- Drives two toothed belts from a pool cleaner's drive shaft, one to the front wheel and one to the rear.
- Datum: the face toward the shaft's bearing; positions run outward from it.
- Belts: T5, 4 mm wide, centred at 4.2 and 10 mm. The wheels' pulleys have 24 teeth and must turn at the shaft's speed.
- Shaft: 6 mm, with two flats 4.2 mm apart. A retaining clip sits at 10.5 mm. At the datum only the bearing's inner ring, 10.2 mm across, may be touched.
- Separate end flanges, 42 mm across, are welded on. Each centres in a 30.4 mm bore and reaches 2.6 mm in.
- The body's wall is at about 15 mm.
- Worst load: 1.3 N m, with one wheel jammed.
- Runs flooded, with sand about.

Equal speed means 24 teeth here as well. The two lanes are 4.6 mm wide for 4 mm belts, with a 1.2 mm flange between them to keep the belts apart.

That flange decides how the piece is moulded. The mould parts on it, and the teeth draw away to each side. Flanges at the ends would lock the teeth in, which is why those are welded on later.

Behind the teeth the body is bored out from both ends to 30.4 mm. This leaves a 2 mm web in the middle and gives the end flanges their seats.

The hub has a flatted bore and is 10.4 mm long. At 1.3 N m its flats see a peak of about 43 MPa, which acetal stands. The hub stops short of the outer rim, so the clip lies inside the pulley. Its inner end is 9.8 mm across and bears on the inner ring alone.

The model, in CadQuery:

```python
"""Transfer pulley."""

import math
import cadquery as cq

DRAFT = 0.6
SLOPE = math.tan(math.radians(DRAFT))
SHAFT_D, FLAT = 6, 2.1  # two opposite flats at each end lie this far from the axis
COLLAR_R = 4.7  # shoulders that bear on an inner ring only
PULLEY_TEETH = 24
PULLEY_R = 18.7
PULLEY_BORE_R = 15.2
FLANGE_R = 21
LANE_W = 4.6
LANE_1 = 1.9
LANE_2 = 7.7
PULLEY_HUB = 10.4


def turned(points):
    """A section (radius, height), revolved about the Z axis."""
    return cq.Workplane("XZ").polyline(points).close().revolve(360, (0, 0, 0), (0, 1, 0))


def polar(r, degrees):
    return r * math.cos(math.radians(degrees)), r * math.sin(math.radians(degrees))


def d_bore(z0, z1, play=0.03):
    """A bore for the drive shaft, with its flats toward +y and -y."""
    flats = cq.Workplane("XY", origin=(0, 0, z0 - 1)).rect(10, 2 * (FLAT + play)).extrude(z1 - z0 + 2)
    return cq.Workplane("XY", origin=(0, 0, z0)).circle(SHAFT_D / 2 + play).extrude(z1 - z0).intersect(flats)


def pulley_teeth(z0, z1):
    """T5, 24 teeth, with a groove on top."""
    step = 360 / PULLEY_TEETH
    ring = [
        polar(r, 90 + k * step + a)
        for k in range(PULLEY_TEETH)
        for r, a in ((PULLEY_R, -4.6), (PULLEY_R - 1.3, -2.8), (PULLEY_R - 1.3, 2.8), (PULLEY_R, 4.6))
    ]
    return cq.Workplane("XY", origin=(0, 0, z0)).polyline(ring).close().extrude(z1 - z0)


middle, end = (LANE_1 + LANE_W, LANE_2), LANE_2 + LANE_W

flange = cq.Workplane("XY", origin=(0, 0, middle[0])).circle(FLANGE_R).extrude(middle[1] - middle[0])
lower_pocket = turned([
    (0, 1),
    (PULLEY_BORE_R + 0.06, 1),
    (PULLEY_BORE_R, middle[0] - 0.4),
    (0, middle[0] - 0.4),
])
upper_pocket = turned([
    (0, middle[1] + 0.4),
    (PULLEY_BORE_R, middle[1] + 0.4),
    (PULLEY_BORE_R + 0.06, end + 1),
    (0, end + 1),
])

# drafted hub, widest at the web
hub = turned([
    (0, 0),
    (COLLAR_R + 0.2, 0),
    (COLLAR_R + 0.2 + middle[0] * SLOPE, middle[0]),
    (COLLAR_R + 0.5 + (PULLEY_HUB - middle[0]) * SLOPE, middle[0]),
    (COLLAR_R + 0.5, PULLEY_HUB),
    (0, PULLEY_HUB),
])
lead_in = turned([(0, -0.1), (3.6, -0.1), (3, 0.5), (0, 0.5)])

result = (
    pulley_teeth(LANE_1, end)
    .union(flange)
    .cut(lower_pocket)
    .cut(upper_pocket)
    .union(hub)
    .cut(d_bore(-1, end))
    .cut(lead_in)
)
```
